Design the bottom of a drone's motor housing. It closes the housing, cools the speed controller inside and can carry a spray nozzle's rod. Heights are in mm from the arm's axis, radii from the rotor's axis.

- Housing: its underside is at -15, 90 across. Its wall is 2 thick, so it is hollow out to radius 43. Four bosses inside it reach in to radius 36.5. M3 screws, 35 long, pass up through them on radius 40.3, at 45° to the arm.
- Controller: 52 x 36 base at -16.5, centred 4 outward. It gives off its heat downward.
- Nozzle rod: a flange 36 across meets the lid at -22. Two M3 screws enter from below on radius 14.5, at 45° and 225°. The rod weighs about 0.15 kg, so 4 N at 2.5 g.
- Water gets in. It must run out with the arm level, and with the arm hanging straight down.
- Annual need: 1,800.

Heat, two threads and water settle this part. The controller sits on a round pad, 36 mm across, that rises to its base. The pad is 5.5 mm thick, which gives the nozzle rod's M3 screws their thread and leads the heat to the outside air. Round the pad the floor is only 2 mm thick, to save weight.

That lower floor is also the gutter. Two drains lie in line with the arm: inward a 3 mm hole, 38.5 mm out, and outward a slot 3 mm wide, from radius 37 to 43. With the arm level both drain the floor. With the arm hanging, the outward one is the lower. A round hole like the other would end at radius 40, but the housing is hollow out to 43 and the lid only to 40.5, so water would stand 3 mm deep behind the lid's rim. The slot is therefore cut through the floor and the rim, as far out as the housing is hollow. Outside it 1.7 mm of the rim stays whole.

Four short raised steps, out to a radius of 36.4 mm, meet the housing's bosses and centre the lid. The four long screws sit in seats sunk 3 mm, so their heads don't stand out below.

The outline is round, so 6061 is turned on both sides. The ring-shaped pocket, screw seats, slot and holes are then milled, and the part is anodised.

CAD program (build123d, mm):

```python
"""Pod lid. Its middle pad takes the speed controller's heat. A hole and a slot in line with the arm drain it, with the arm level or hanging."""

import math
from collections import namedtuple
from build123d import *

PITCHES = {3: 0.5, 4: 0.7, 5: 0.8, 6: 1.0, 9.73: 0.907}
POD_R = 45
POD_Z = (-15, 12)
POD_SCREW_R, POD_BOSS_R, POD_PILOT_R = 40.3, 3.8, 36.4
LID_Z, LID_STEP_R, LID_FLOOR, LID_ROOM_R, LID_PAD_R, LID_PAD_Z = -22, 42, -20, 40.5, 18, -16.5
DRAIN_D, DRAIN_R, DRAIN_RUN = 3, 38.5, 3  # the outward drain runs on by this, to the housing's wall at radius 43
DROP_SCREW_R = 14.5
X, Y, Z = Vector(1, 0, 0), Vector(0, 1, 0), Vector(0, 0, 1)
SIDE = Plane((0, 0, 0), x_dir=X, z_dir=-Y)  # sketches in x and z
Bore = namedtuple("Bore", "at way d depth kind sink", defaults=["drill", 0])  # kind: drill, ream or tap; sink: a countersink's diameter


def polar(r, angle):
    return r * math.cos(math.radians(angle)), r * math.sin(math.radians(angle))


def outline(corners):
    """A sketch through corners (u, v), or (u, v, radius) where one is rounded."""
    points, spans = [Vector(*c[:2]) for c in corners], []
    for k, (p, c) in enumerate(zip(points, corners)):
        if len(c) < 3:
            spans.append((p,))
            continue
        a, b = (points[k - 1] - p).normalized(), (points[(k + 1) % len(points)] - p).normalized()
        half = math.acos(a.dot(b)) / 2
        leg = c[2] / math.tan(half)
        spans.append((p + a * leg, p + (a + b).normalized() * (c[2] / math.sin(half) - c[2]), p + b * leg))
    edges = []
    for span, after in zip(spans, spans[1:] + spans[:1]):
        if len(span) == 3:
            edges.append(Edge.make_three_point_arc(*span))
        if (after[0] - span[-1]).length > 1e-6:
            edges.append(Edge.make_line(span[-1], after[0]))
    face = Face(Wire(edges))
    return face if face.normal_at().Z > 0 else -face


def disc(d, u=0, v=0):
    return Face(Wire.make_circle(d / 2, Plane((u, v, 0))))


def prism(sketch, start, end, plane=Plane.XY, mode=Mode.ADD):
    """Extrudes a sketch between two offsets from its plane."""
    return extrude(plane.offset(start) * sketch, end - start, dir=plane.z_dir, mode=mode)


def turned(profile, plane=Plane.XY, mode=Mode.ADD):
    """Revolves corners (r, z) about the plane's normal."""
    return revolve(plane.location * SIDE.location * outline(profile), Axis(plane.origin, plane.z_dir), mode=mode)


def drilled(bore):
    """Diameter and depth of the drilled hole, and the depth that tap or reamer goes to."""
    if bore.kind == "tap":
        pitch = PITCHES[bore.d]
        return round((bore.d - pitch) * 20) / 20, bore.depth + 4 * pitch, bore.depth + 2 * pitch
    if bore.kind == "ream":
        return round(bore.d - 0.2, 1), bore.depth + 1.2, bore.depth + 0.5
    return bore.d, bore.depth + 0.5, bore.depth + 0.5


def drill(bores):
    """Cuts holes as the tools leave them, with the drill's point."""
    tools = []
    for bore in bores:
        pilot, deep, full = drilled(bore)
        step = [(pilot / 2, full), (pilot / 2, deep)] if pilot < bore.d else []
        mouth = [(bore.sink / 2, 0), (bore.d / 2, (bore.sink - bore.d) / 2)] if bore.sink else [(bore.d / 2, 0)]
        profile = [(0, 0), *mouth, (bore.d / 2, full), *step, (0, deep + 0.18 * pilot)]
        tools.append(turned(profile, Plane(bore.at, z_dir=bore.way), Mode.PRIVATE))
    add(tools, mode=Mode.SUBTRACT)


POD_SCREWS = [polar(POD_SCREW_R, a) for a in (45, 135, 225, 315)]
DROP_SCREWS = [polar(DROP_SCREW_R, a) for a in (45, 225)]
LID_TOP = POD_Z[0] + 1.5
LID_SINK, LID_SINK_Z = 6.4, LID_Z + 3
LID_SIDE = [(LID_STEP_R - 1, LID_Z), (LID_STEP_R, LID_Z + 1), (LID_STEP_R, LID_SINK_Z), (POD_R - 0.8, LID_SINK_Z), (POD_R - 0.3, LID_SINK_Z + 0.5), (POD_R - 0.3, POD_Z[0])]
LID_PILOT = [(POD_PILOT_R - 0.4, LID_TOP), (POD_PILOT_R, LID_TOP - 0.4), (POD_PILOT_R, POD_Z[0])]
LID_HOLES = [*[Bore((*p, LID_Z), Z, 3.4, POD_Z[0] - LID_Z) for p in POD_SCREWS], *[Bore((*p, LID_Z), Z, 3, LID_PAD_Z - LID_Z, "tap") for p in DROP_SCREWS],
             Bore((-DRAIN_R, 0, LID_Z), Z, DRAIN_D, LID_FLOOR - LID_Z)]

with BuildPart() as lid:
    turned([(0, LID_Z), *LID_SIDE, *LID_PILOT[::-1], (0, LID_TOP)])
    with BuildSketch(Plane.XY.offset(LID_FLOOR)) as room:
        Circle(LID_ROOM_R)
        with Locations(*POD_SCREWS):
            Circle(POD_BOSS_R + 2, mode=Mode.SUBTRACT)
        fillet(room.vertices().filter_by(lambda v: abs(v.Y) > 1), 6.5)
    extrude(amount=LID_TOP - LID_FLOOR, mode=Mode.SUBTRACT)
    prism(disc(2 * LID_PAD_R), LID_FLOOR, LID_PAD_Z)
    with BuildSketch(Plane.XY.offset(LID_Z)):
        with PolarLocations(POD_SCREW_R + 4, 4, start_angle=45):
            SlotCenterToCenter(8, LID_SINK)
    extrude(amount=LID_SINK_Z - LID_Z, mode=Mode.SUBTRACT)
    with BuildSketch(Plane.XY.offset(LID_Z)):  # the outward drain, through floor and rim
        with Locations((DRAIN_R + DRAIN_RUN / 2, 0)):
            SlotCenterToCenter(DRAIN_RUN, DRAIN_D)
    extrude(amount=LID_TOP - LID_Z, mode=Mode.SUBTRACT)
    drill(LID_HOLES)

result = lid.part
```
